What keeps the legs and wheels of a wooden toy robot on their rods? A small push-on retainer, six to a robot and 120,000 a year.

- Rod ends: 2 mm diameter steel with a 0.3 mm chamfer, behind a 2.5 mm shoulder. The shortest end is 4 mm long.
- A short knurl on each end stands 0.1 mm larger in diameter.
- It retains plywood parts with 2.7 mm holes or slots, which turn or slide lightly against it.
- It must seat squarely on the shoulder, because the shoulder sets the running gap.
- Children push it on, and it should survive that without splitting.
- It should be easy to see and pick up.

A hard plastic ring would need a close bore to grip without splitting. LDPE is soft enough to be forgiving: a 1.9 mm bore on the 2 mm rod stretches about 5 %, and the knurl bites in a little more.

The length is 4 mm, all that the shortest rod end offers. The face toward the wood is 5.6 mm across, so it overlaps a 2.7 mm hole by 1.45 mm all round. From there the outside tapers to 4.4 mm, which frees it from the mould and shows which end goes first. The outer edge is rounded 0.4 mm for fingers.

The bore's mouth opens only to 2.2 mm. That guides the chamfered rod in, yet leaves a narrow ring to land on the 2.5 mm shoulder. Injection moulding in bright orange makes the piece easy to find on a desk.

CAD program (build123d, mm):

```python
"""Collar. It grips a rod's end, against the shoulder."""

from build123d import *

ROD_END_D = 2
COLLAR_BORE = ROD_END_D - 0.1  # a soft push fit
MOUTH, MOUTH_ANGLE = 0.15, 40  # a slim lead-in, which leaves a land for a rod's shoulder
LEAD_IN = 0.3
COLLAR_D, COLLAR_TIP_D, COLLAR_L, COLLAR_EDGE = 5.6, 4.4, 4, 0.4
LOW = (Align.CENTER, Align.CENTER, Align.MIN)


def circles(part, d):
    return part.edges().filter_by(GeomType.CIRCLE).filter_by(lambda edge: abs(edge.radius - d / 2) < 1e-6)


def orange_cone():
    """The wide face, on z = 0, bears on the work."""
    with BuildPart() as cone:
        Cone(COLLAR_D / 2, COLLAR_TIP_D / 2, COLLAR_L, align=LOW)
        fillet(cone.edges().sort_by(Axis.Z)[-1], COLLAR_EDGE)
    return cone.part


with BuildPart() as collar:
    add(orange_cone())
    with Locations(Rot(180, 0, 0)):
        CounterSinkHole(COLLAR_BORE / 2, COLLAR_BORE / 2 + MOUTH, counter_sink_angle=MOUTH_ANGLE)
    chamfer(circles(collar, COLLAR_BORE).sort_by(Axis.Z)[-1], LEAD_IN)

result = collar.part
```
